- Sets the air gap between a motor's magnetic encoder ring and the fixed read head above it: 0.5 mm, within 0.1.
- Sizes of the parts between them scatter the gap by up to ±0.5 mm from one motor to the next.
- It lies between the end of the rotor shaft, Ø44 with two flats 40 across and a Ø34 bore, and the ring.
- The ring's skirt, Ø44.04 inside, slips over the shaft end.
- Four M2 screws on a 39 circle go through the ring into blind tapped holes in the shaft end.
- A tube, Ø32, passes through the bore and turns no faster than the joint. Shaft speed up to 2,400 rpm.
- Three per robot, 600 a year.

Holding a whole stack of turned parts to 0.1 mm would cost far more than measuring it once and choosing a shim. So this is one of a set in steps of 0.1 mm up to 1 mm. The middle size, 0.5, suits a stack that comes out as drawn.

Shim stock in stainless 304 comes rolled to thickness and won't rust in a joint that is seldom opened. The outline is laser cut, so every thickness uses the same cutting file.

The outside is Ø43.8, which drops into the ring's skirt with 0.1 to spare a side. The bore matches the shaft's 34. Four 2.2 holes pass the M2 screws, with at least 1.3 mm of metal beside each.

The model, in build123d:

```python
"""Large motor shim."""

from types import SimpleNamespace as Sizes
from build123d import *

LARGE = Sizes(stator=115, gap=87, rotor=72, ends=6.5, rim=2.8, slots=24, wire=3.2, lug=6, can=138, can_bore=112, tie_pcd=126, tie_m=5, plate=138, boss=68,
              hub=64, hub_long=8, hub_pcd=55, hub_m=4, hub_bite=6, bearing=(45, 58, 7), brake=92, brake_pcd=82, brake_m=4, brake_screw=25, brake_grip=15.8,
              brake_seat=44, flats=40, ring_pcd=39, bore=34, tube=32, tube_bore=25, tube_bearing=(30, 37, 4), lead_step=12)
PLATE = 7  # rear flange
BRAKE_LONG = 20
RING_T = 5
RING_PILOT = 1
RING_M = 2
MOTOR_SHIM = 0.5
HEAD_T = 2.5
HEAD_GAP = 0.5
BOARD_T = 1.6
CARRIER_BORE = 116
CARRIER_PILOT = 1.5
CARRIER_FLOOR = 5
PAD_GAP = 2.6


def motor(kit, stack, hub_screw, tie_screw):
    """Heights in a drive, from the reducer's back face."""
    m = Sizes(**vars(kit), stack=stack, hub_screw=hub_screw, tie_screw=tie_screw)
    m.stack_z = 3 + m.ends
    m.drum_z = m.stack_z + stack + 2
    m.bearing_z = m.drum_z + 1.5
    m.can_z = m.stack_z + stack + m.ends + 3
    m.brake_z = m.can_z + PLATE
    m.tie_z = m.brake_z - CARRIER_PILOT * (m.tie_pcd > CARRIER_BORE)
    m.ring_z = m.brake_z + BRAKE_LONG + 1
    m.shaft_z = m.ring_z + RING_PILOT - MOTOR_SHIM
    m.floor_z = m.ring_z + RING_T + 1
    m.journal, m.journal_z = m.tube_bearing[0], m.floor_z + 0.5
    m.board_z = m.floor_z + CARRIER_FLOOR + PAD_GAP
    m.top_ring_z = m.board_z + BOARD_T + HEAD_T + HEAD_GAP
    m.tube_z = m.top_ring_z + RING_T
    m.head_z = m.hub_long + hub_screw - m.hub_bite
    m.lead_r = (m.stator / 2 - m.rim + m.gap / 2 + 1.3) / 2
    return m


MOTOR_25 = motor(LARGE, 25, 25, 60)
m = MOTOR_25

with BuildPart() as shim:
    with BuildSketch():
        Circle(m.brake_seat / 2 - 0.1)
        Circle(m.bore / 2, mode=Mode.SUBTRACT)
        with PolarLocations(m.ring_pcd / 2, 4, 45):
            Circle(RING_M / 2 + 0.1, mode=Mode.SUBTRACT)
    extrude(amount=MOTOR_SHIM)

result = shim.part
```
